The robot backs onto a charging station, and two copper bars at its rear take the current, up to 60 V and 15 A. This part carries the bars and insulates them from the steel wall behind. Each bar is 116 × 8 × 4 mm and lies level, centred on the robot, 72 and 98 mm above the floor. Each is screwed from behind with M4 at 35 mm either side of its middle, and a hexagonal terminal post, 7.2 mm across its corners, enters at the middle. Behind each of these screws and posts the wall has a 16 mm hole. The wall has M4 threads 71 mm either side of the centre, 85 mm up, and ends 112 mm above the floor. The robot's outermost face is 7 mm outside the wall, and the covers beside this part end 5 to 5.5 mm outside it. A charging socket begins 101 mm to one side. Expect mop water and docking knocks. The covers around will be cut to your outline. 200 a year.

Insulation, wet floors and knocks suit acetal, which takes up little water and machines cleanly. At 200 a year I mill the block from plate, with every pocket open to the front, so one set-up does it.

The block is 7 mm thick, so it ends level with the robot's outermost face and up to 2 mm proud of the covers beside it. It is 63 mm high, 184 mm wide at the foot and 164 mm at the top, with rounded corners. Two round-ended slots, 8.4 mm high and 5 mm deep, take the square bars. The bars end up 1 mm below the surface, so a flat object leaning on the robot does not touch both. Between the slots 17.6 mm of plastic remains, or 17 mm where the terminal holes cut into them, and behind them 2 mm.

The terminal posts pass through 9 mm holes and bear on the copper itself, so the current joint does not depend on plastic that creeps. But these holes are wider than the 8 mm bars: above and below each bar a gap of 0.5 mm leads past the post into the robot, and left open it lets mop water through to the live terminals. A smaller hole is no seal either: round a 7.2 mm post it leaves the bar less than 0.4 mm of floor to lie on, above and below. So the ring round each post, 0.9 to 1.4 mm wide, is packed from behind with butyl putty, over its full depth of 2 mm, once the post is tight and before the block goes on the wall. Butyl stays tacky and sticks to acetal, which silicone hardly does. The two fixing screws sit in counterbores 4.5 mm deep, with their heads under the surface.

The part in CadQuery (millimetres):

```python
"""Charging block. x is measured from the robot's middle and z from the floor; +y points to the robot's rear, and the wall's outer face lies at y = 468."""

import cadquery as cq

SIDES = (1, -1)
CLEAR = {3: 3.4, 4: 4.5, 5: 5.5, 6: 6.6, 8: 9, 10: 11}
BASE_Y = 475
BUMPER_T = 3
BUMPER_IN = 2
EDGE_T = 2
CHARGER_X, CHARGER_Z, CHARGER_SLANT = 92, (48, 111), 10
CONTACT_L = 116
CONTACT_H = 8
CONTACT_Z = (72, 98)
CONTACT_SCREW_X = 35
WALL_IN = BUMPER_IN + BUMPER_T + EDGE_T

CHARGER_SCREWS = [(sx * (CONTACT_L / 2 + 13), sum(CONTACT_Z) / 2) for sx in SIDES]
CONTACTS = [(0, z) for z in CONTACT_Z]
CONTACT_SCREWS = [(sx * CONTACT_SCREW_X, z) for z in CONTACT_Z for sx in SIDES]


def charger_shape():
    low, high = CHARGER_Z
    top_x = CHARGER_X - CHARGER_SLANT
    return [(CHARGER_X, low), (top_x, high), (-top_x, high), (-CHARGER_X, low)]


part = (
    cq.Workplane("XZ", origin=(0, BASE_Y, 0))
    .polyline(charger_shape())
    .close()
    .extrude(WALL_IN)
    .edges("|Y").edges("<Z")
    .fillet(3)
    .edges("|Y").edges(">Z")
    .fillet(8)
)

part = (
    part.faces(">Y")
    .workplane(origin=(0, BASE_Y, 0))
    .pushPoints(CONTACTS)
    .slot2D(CONTACT_L + CONTACT_H + 1, CONTACT_H + 0.4)
    .cutBlind(-(WALL_IN - 2))
    .pushPoints(CONTACT_SCREWS)
    .hole(CLEAR[4])
    .pushPoints(CONTACTS)
    .hole(9)  # the terminal posts bear on the copper itself; butyl putty fills the ring round each
    .pushPoints(CHARGER_SCREWS)
    .cboreHole(CLEAR[4], 8, 4.5)
)

result = part
```
